The rod of a gas spring on a robot is covered by a bought bellows, and this part closes the bellows at the rod's end and holds its cuff, which has a groove for a rim 124 mm across and 8 mm thick. It sits on the rod's M24 stud, between the rod's shoulder, whose flat face is 48.4 mm across, and the end of a steel eye 50 x 38.1 mm, and the spring's whole push of up to 46 kN passes through it. Each stroke moves about a litre of air in or out of the bellows, which must keep factory dust away from the rod; 300 are built a year.

The part is a flat disc that does three jobs. Its rim, 124 mm across and 8 thick, fills the cuff's groove. Its middle, with a 25 mm hole for the stud, is squeezed between rod and eye and needs no screws.

The faces of rod and eye overlap on about 1,140 mm², so 46 kN gives 40 MPa. Steel C45 carries that without creeping, so the joint stays tight; a plastic disc would not.

A closed bellows would balloon and suck flat with a litre of air a stroke. Two holes tapped M12 x 1.5 take sintered breather plugs, which let the air through and hold the dust back. They lie 90 mm apart, in line with the eye's 50 mm width. A plug 17 mm across flats then clears the eye by 10 mm and still fits inside the cuff.

The disc is turned and parted from bar, and its rim is eased by 0.4 mm to spare the cuff.

CAD program (CadQuery, mm):

```python
"""Bellows seat."""

import cadquery as cq

EASE = 0.4
SEAT_D = 124
SEAT_T = 8
SEAT_HOLE = 25
BREATHERS, BREATHER = 90, (12, 17, 6)  # their distance; thread, across flats, head

result = (
    cq.Workplane("XY")
    .circle(SEAT_D / 2)
    .extrude(SEAT_T)
    .edges("%CIRCLE")
    .chamfer(EASE)
    .faces(">Z")
    .workplane(origin=(0, 0, SEAT_T))
    .hole(SEAT_HOLE)
    # the bellows breathes a litre a stroke through two filters
    .pushPoints([(0, -BREATHERS / 2), (0, BREATHERS / 2)])
    .hole(BREATHER[0])
)
```
